Play between a pinion and its ring gear would shake a robot's forearm, so a second, sprung gear beside the pinion must take it up. The pinion has 58 teeth, module 1.5, 20°, and meshes with a 100-tooth ring gear. The second gear turns on the pinion's 39.95 mm seat, in an axial gap of 5.2 mm, and moves against the pinion by only 0.12 mm at the pitch line. From the common axis, with x through the middle of a pinion tooth and z toward the pinion, two 5 mm posts on the pinion pass through at (30, 16) and (−30, −16) mm. Springs pull from them with 190 N each toward (30, −16) and (−30, 16) on this gear. For assembly, a 4 mm pin through both gears at (12.4, −31.7) holds the teeth in line. It runs in grease; 3,000 a year.

To share the ring gear it needs the pinion's own teeth: 58 of module 1.5. Two springs of 190 N at 30 mm give 11.4 N m, so the teeth carry 11.4 / 0.0435 = 262 N. On a 5 mm face that is about 83 N/mm² in bending. The thickness also leaves 0.2 mm of the axial gap, so the gear is never clamped.

The flanks are always under spring load, so the gear is hobbed from 16MnCr5 and case hardened. Its bore is ground to 40 mm, which leaves 0.05 mm on the seat: free to turn, yet still centred.

Two reamed 5 mm holes take this gear's own spring posts. The pinion's posts pass through 8 mm holes with 1.5 mm to spare all round, far more than the movement. The 4 mm hole for the setting pin is reamed, because it decides how well the teeth line up.

The part in FreeCAD (millimetres):

```python
"""Scissor gear, with z on the common axis; the pinion's face that it runs against is at z = -27."""

from math import acos, cos, degrees, pi, radians, sin, tan
import FreeCAD as App
import Part
from FreeCAD import Vector

Z = Vector(0, 0, 1)


def polar(r, angle):
    return r * cos(radians(angle)), r * sin(radians(angle))


def gear_teeth(blank, module, teeth, z0, z1, backlash):
    """Cuts involute teeth of 20 degrees into a blank, one of them on +x."""
    r, base = module * teeth / 2, module * teeth / 2 * cos(radians(20))
    root, tip = r - 1.25 * module, r + 1.1 * module

    def roll(radius):
        return tan(acos(base / radius)) - acos(base / radius)

    def flank(radius, side, turn):
        half = degrees((pi - 2 * backlash) * module / (4 * r) + roll(r) - roll(radius))
        return Vector(*polar(radius, side * half + turn), z0 - 1)

    edges = []
    for k in range(teeth):
        turn = 360 * k / teeth
        rise = [flank(radius, -1, turn) for radius in (root, r, tip)]
        fall = [flank(radius, 1, turn) for radius in (tip, r, root)]
        edges += [
            Part.Arc(*rise).toShape(),
            Part.LineSegment(rise[-1], fall[0]).toShape(),
            Part.Arc(*fall).toShape(),
            Part.LineSegment(fall[-1], flank(root, -1, 360 * (k + 1) / teeth)).toShape(),
        ]
    wheel = Part.Face(Part.Wire(edges)).extrude(Z * (z1 - z0 + 2))
    return blank.common(wheel)


def meshed(angle, teeth, own):
    """How far a gear of own teeth is turned to mesh, when it lies at that angle from its mate."""
    return angle + 180 + (180 + angle * teeth) / own


BACKLASH = 0.04
ROLL_MODULE, ROLL_TEETH, PINION_TEETH, PINION_ANGLE = 1.5, 100, 58, -42
SCISSOR_FACE = (-32, -27)
SCISSOR_BORE = 40
SPRING_R = 30
SPRING_SPAN = 32
SPRING_PIN = (5, 25)
DRIVE_PINS = [(s * SPRING_R, s * SPRING_SPAN / 2) for s in (1, -1)]
SCISSOR_PINS = [(x, -y) for x, y in DRIVE_PINS]
R_VENT = 34  # from the pinion's axis
SETTING_HOLE = polar(R_VENT, -meshed(PINION_ANGLE, ROLL_TEETH, PINION_TEETH))
PINION_TIP = ROLL_MODULE * (PINION_TEETH + 2)

z0, z1 = SCISSOR_FACE
bore, tip = SCISSOR_BORE / 2, PINION_TIP / 2
profile = [(bore + 0.3, z0), (tip, z0), (tip, z1), (bore + 0.5, z1), (bore, z1 - 0.5), (bore, z0 + 0.3)]
half = Part.Face(Part.makePolygon([Vector(x, 0, z) for x, z in profile + profile[:1]]))
blank = half.revolve(Vector(0, 0, 0), Z, 360)
blank.rotate(Vector(0, 0, 0), Z, 180 / PINION_TEETH)  # the seam lies in a tooth gap

# sprung against the pinion, it takes up the backlash
gear = gear_teeth(blank, ROLL_MODULE, PINION_TEETH, z0, z1, BACKLASH)

holes = [(p, SPRING_PIN[0]) for p in SCISSOR_PINS] + [(p, 8) for p in DRIVE_PINS] + [(SETTING_HOLE, 4)]
result = gear.cut([Part.makeCylinder(d / 2, z1 - z0 + 2, Vector(x, y, z0 - 1)) for (x, y), d in holes])
Part.show(result)
```
